Upper shell of a vented 18 L diesel tank in a small aircraft. It closes a lower shell and carries the filler.

Datum: the ground under the tank's centre; x along the hull, y across, z up, in mm.
- Lower shell: rim at z 185, 256 wide outside, 370 long.
- End plates and two inner walls are cut to suit the section chosen here.
- Filler neck: 66 mm spigot at the centre, its collar seated at z 325.
- Level probe's boss: 18 mm spigot at y 64.
- Bulkheads at x ±190, roof skin at z 339.2 from x −145 to 140; beyond that it slopes down, to z 330 at x −185 and z 327.5 at x 185.
- Two cover screws point inward at x −178, z 318; their tips reach y ±128.8.
- The joints must hold fuel under vibration and sloshing.
- 25 a year.

Fuel volume matters, so the hood keeps the full 256 mm width for as long as it can. A square top corner would pass the cover screws' tips with only 0.8 mm to spare. A 20 mm bevel on each side moves the wall about 13 mm away from them at that height.

Four 45° bends give that section: upright sides from z 185 to 305, the bevels, and a flat top at z 325 for the neck. I use 1.2 mm 5052-H32, which folds at an inside radius equal to its thickness and welds well. It is laser-cut, bent from the rims inward, and left bare for TIG.

The straight lower rims meet the lower shell edge to edge, and the open ends take flat plates. Holes of 66.2 and 18.2 mm locate the neck and the boss with 0.2 mm of play for welding.

The model, in build123d:

```python
"""Tank hood."""

import math
from build123d import *

WEB_T = 1.2
TANK_L = 185
TANK_W = 128
TANK_SEAM = 185
TANK_TOP = 325
TANK_BEVEL = 20
PORT_SPIGOT = 18
PROBE = (0, 64)
NECK_D = 66
X = Vector(1, 0, 0)
Z = Vector(0, 0, 1)


def outline(*corners):
    """A face through corners (x, y) or (x, y, radius)."""
    points, edges, ends = [Vector(c[0], c[1]) for c in corners], [], []
    for k, (p, corner) in enumerate(zip(points, corners)):
        back, on = (points[k - 1] - p).normalized(), (points[(k + 1) % len(points)] - p).normalized()
        half, radius = math.radians(back.get_angle(on)) / 2, corner[2] if len(corner) > 2 else 0
        reach = radius / math.tan(half)
        ends.append((p + back * reach, p + (back + on).normalized() * (radius / math.sin(half) - radius) if radius else None, p + on * reach))
    for k, (start, middle, end) in enumerate(ends):
        edges.append(Edge.make_line(ends[k - 1][2], start))
        if middle is not None:
            edges.append(Edge.make_three_point_arc(start, middle, end))
    return Face(Wire(edges))


def strip(t, *points):
    """The section of bent sheet: the points run along one face, the metal lies on their left, inside radii are t."""
    p = [Vector(*q) for q in points]
    left = [Z.cross((b - a).normalized()) for a, b in zip(p, p[1:])]
    near, far = [points[0]], [(p[0] + left[0] * t).to_tuple()[:2]]
    for corner, a, b in zip(p[1:], left, left[1:]):
        convex, other = a.cross(b).Z > 0, corner + (a + b) * (t / (1 + a.dot(b)))
        near.append((corner.X, corner.Y, 2 * t if convex else t))
        far.append((other.X, other.Y, t if convex else 2 * t))
    return outline(*near, points[-1], (p[-1] + left[-1] * t).to_tuple()[:2], *far[::-1])


def mirrored(half):
    """The corners of a symmetric outline, from those of its +x half."""
    return [*half, *[(-c[0], *c[1:]) for c in half[::-1]]]


def plan(z=0):
    return Plane.XY.offset(z)


def across(x=0):
    return Plane.YZ.offset(x)


def holes(plane, diameter, points, depth=3):
    """Holes square to a plane, to that depth on both sides of it."""
    with Locations(*[plane.location * Pos(*p) for p in points]):
        Hole(diameter / 2, depth)


with BuildPart() as hood:
    section = strip(WEB_T, *mirrored([(TANK_W, TANK_SEAM), (TANK_W, TANK_TOP - TANK_BEVEL), (TANK_W - TANK_BEVEL, TANK_TOP)]))
    extrude(across() * section, TANK_L, X, both=True)
    holes(plan(TANK_TOP), NECK_D + 0.2, [(0, 0)])
    holes(plan(TANK_TOP), PORT_SPIGOT + 0.2, [PROBE])

result = hood.part
```
